- Window through which three status lamps (green, blue, red) shine from a robot's chest.
- It fills a slot in a 2 mm moulded PC-ABS wall that leans 29° from upright, its top forward. The slot runs horizontally through the wall. Seen from the front it is 2.8 mm high, 24.2 wide at its top edge and 19 at its bottom edge, measured to sharp corners. These are rounded 0.4 at the top and 1 at the bottom, which leaves 23.2 at the widest.
- The lamp board stands upright behind the slot, 7.7 mm from the wall's outer face, measured horizontally at the slot's middle. Its two screw bosses stand on the wall, one beside each end of the slot, with 27.6 mm between them. Leave about 3 mm for the lamps.
- It can be put in from inside only, before the board, and must not be pushed out or in by a child's finger.
- Outer face level with the wall; indoor use.
- 2,000 a year.

A finger pushing inward and a knock from inside are the only loads, so the part needs a stop on one side and a bond for the other. I mould it in PC, which lets light through and survives knocks, and polish the mould so that the lamps show clearly.

Its body follows the slot with 0.13 to 0.17 mm all round. It tapers slightly toward the front, which frees it from the mould and helps it into the slot.

Behind the wall it widens to 26.6 mm. The two ears seat on the inside, so it can't come out forward, and cement there holds it against a push. They are no higher than the body, so the section stays simple.

Front and back are cut parallel to the leaning wall, 3.4 mm apart: 2.05 for wall and cement, the rest for the ears. About 3 mm remains in front of the board at the narrowest point.

The model, in CadQuery:

```python
"""Light guide, where it sits in the robot: x points backward, y to the robot's right, z up.
The middle of the slot's outer face lies at (-50.7, 0, -43.8)."""

import math
import cadquery as cq

CASE_DRAFT = 0.6
WALL = 2
GLUE_LINE = 0.1
PANEL_TOP, PANEL_TILT = (-38.5, 23), 13.3  # the chest's panel above the slot's wall leans back
BELLY_TOP, BELLY_TILT = -39.3, 29  # the slot's wall begins at the panel's foot and leans forward
SLOT_W, SLOT_H, SLOT_Z, GUIDE_T = 23, 2.8, -43.8, 3.4

# Sketch plane inside the chest with z up on it; its normal points forward
FRONT = cq.Plane(origin=(-45, 0, 0), xDir=(0, -1, 0), normal=(-1, 0, 0))


def panel_x(z):
    return PANEL_TOP[0] + (z - PANEL_TOP[1]) * math.tan(math.radians(PANEL_TILT))


# The slot's wall, with u across and v up; its normal points inward
BELLY = cq.Plane(
    origin=(panel_x(BELLY_TOP), 0, BELLY_TOP),
    xDir=(0, 1, 0),
    normal=(math.cos(math.radians(BELLY_TILT)), 0, math.sin(math.radians(BELLY_TILT))),
)


def wall_slab(offset=0.0):
    """A layer of the guide's thickness, parallel to the slot's wall."""
    return cq.Workplane(BELLY).workplane(offset=offset).center(0, -10).rect(60, 40).extrude(GUIDE_T)


def light_slot(play=0.0):
    """The slot's outline, moved inward all round by the play."""
    half_angle = math.atan2(SLOT_H, 2.6) / 2  # of the upper corners
    top = SLOT_W / 2 + 0.6 - play / math.tan(half_angle)
    bottom = SLOT_W / 2 - 2 - play * math.tan(half_angle)
    z0, z1 = SLOT_Z - SLOT_H / 2 + play, SLOT_Z + SLOT_H / 2 - play
    return (
        cq.Sketch()
        .polygon([(-bottom, z0), (bottom, z0), (top, z1), (-top, z1), (-bottom, z0)])
        .vertices(">Y")
        .fillet(0.4 - play)
        .reset()
        .vertices("<Y")
        .fillet(1 - play)
        .reset()
    )


guide = cq.Workplane(FRONT).placeSketch(light_slot(GLUE_LINE)).extrude(8, taper=CASE_DRAFT)

# its ears seat inside the chest
ears = (
    cq.Workplane(FRONT)
    .center(0, SLOT_Z)
    .rect(SLOT_W + 3.6, SLOT_H - 2 * GLUE_LINE)
    .extrude(8, taper=CASE_DRAFT)
    .intersect(wall_slab(WALL + 0.05))
)

result = guide.union(ears).intersect(wall_slab()).clean()
```
